In a fault of 17 kA peak, two parallel copper bridges tend to lift off their fixed contacts, and this piece must use the same current's magnetic field to pull them back on. The bridges together are 8.2 mm wide and 6.6 mm high, 6 mm where their springs seat; at rest their tops touch the piece, and when the switch is closed it stands 1.8 mm further on. Horns on the bridges leave 9.4 mm along the current's path, the plastic carrier that holds the piece is 20 mm wide, and at full stroke 5.9 mm remains between the face that met the bridges' tops and the housing's roof, carrier included. It must stay cool in normal service; 160,000 a year.

Iron on three sides of a conductor draws it into the slot. An open U does this without closing a ring, which would heat up in normal service.

The slot is 8.6 mm wide, 0.2 mm clear of the bridges on each side. Its legs are 4.5 mm deep, so with the switch closed they still overlap the copper by 4.5 - 1.8 = 2.7 mm. Legs 3.5 mm wide and a back of 3.3 mm carry the flux, and leave 2.6 mm under the roof for the carrier's plastic. The 9 mm thickness clears the horns by 0.2 mm at each end.

The piece has one outline and one thickness, so it is pressed from soft iron powder in a single level, sintered and steam-blackened. It stays unhardened, as soft iron magnetises best. Outer corners have 0.8 mm radii. The pull, roughly 60 N, is an estimate to be tested.

The part in build123d (millimetres):

```python
"""Yoke. Soft iron over the bridges. A short-circuit current draws them into its slot, and so onto the fixed contacts.
The origin is the pin that drives the carrier, and Y points to the fixed contacts; the face that meets the bridges' tops is at YOKE_AT."""

from math import asin, cos, degrees, radians, sin
from build123d import *

CONTACT_Y = 51
BRIDGE_H = 6
BRIDGE_RISE = 3
YOKE_W, YOKE_SLOT, YOKE_BACK, YOKE_LEG = 15.6, 8.6, 3.3, 4.5
TIP_T = 0.8
CRANK_R, LINK_L = 12.5, 15.5
TO_CENTRE, OVER_CENTRE = 62, 10  # past its dead centre the contact springs hold the crank on the ON stop
CARRIER_T = 9
CARRIER_SEAT = 6.3
OVERTRAVEL = 1.8
LINK_LEAN, LEAN_ON = (degrees(asin(CRANK_R * sin(radians(angle)) / LINK_L)) for angle in (TO_CENTRE, OVER_CENTRE))
CARRIER_Y, CARRIER_ON = (CRANK_R * cos(radians(a)) + LINK_L * cos(radians(b)) for a, b in ((TO_CENTRE, LINK_LEAN), (OVER_CENTRE, LEAN_ON)))
CONTACT_SPRING_L = round(CONTACT_Y - 2 * TIP_T - BRIDGE_RISE - BRIDGE_H + OVERTRAVEL - CARRIER_ON - CARRIER_SEAT, 2)
BRIDGE_AT = CARRIER_SEAT + CONTACT_SPRING_L  # above the carrier's pin
YOKE_AT = BRIDGE_AT + BRIDGE_H


def span(x0, x1, y0, y1, mode=Mode.ADD):
    """A rectangle between four sizes."""
    Polygon((x0, y0), (x1, y0), (x1, y1), (x0, y1), align=None, mode=mode)


with BuildPart() as yoke:
    with BuildSketch():
        span(-YOKE_W / 2, YOKE_W / 2, YOKE_AT - YOKE_LEG, YOKE_AT + YOKE_BACK)
        fillet(vertices(), 0.8)
        span(-YOKE_SLOT / 2, YOKE_SLOT / 2, 0, YOKE_AT, Mode.SUBTRACT)
    extrude(amount=CARRIER_T / 2, both=True)

result = yoke.part
```
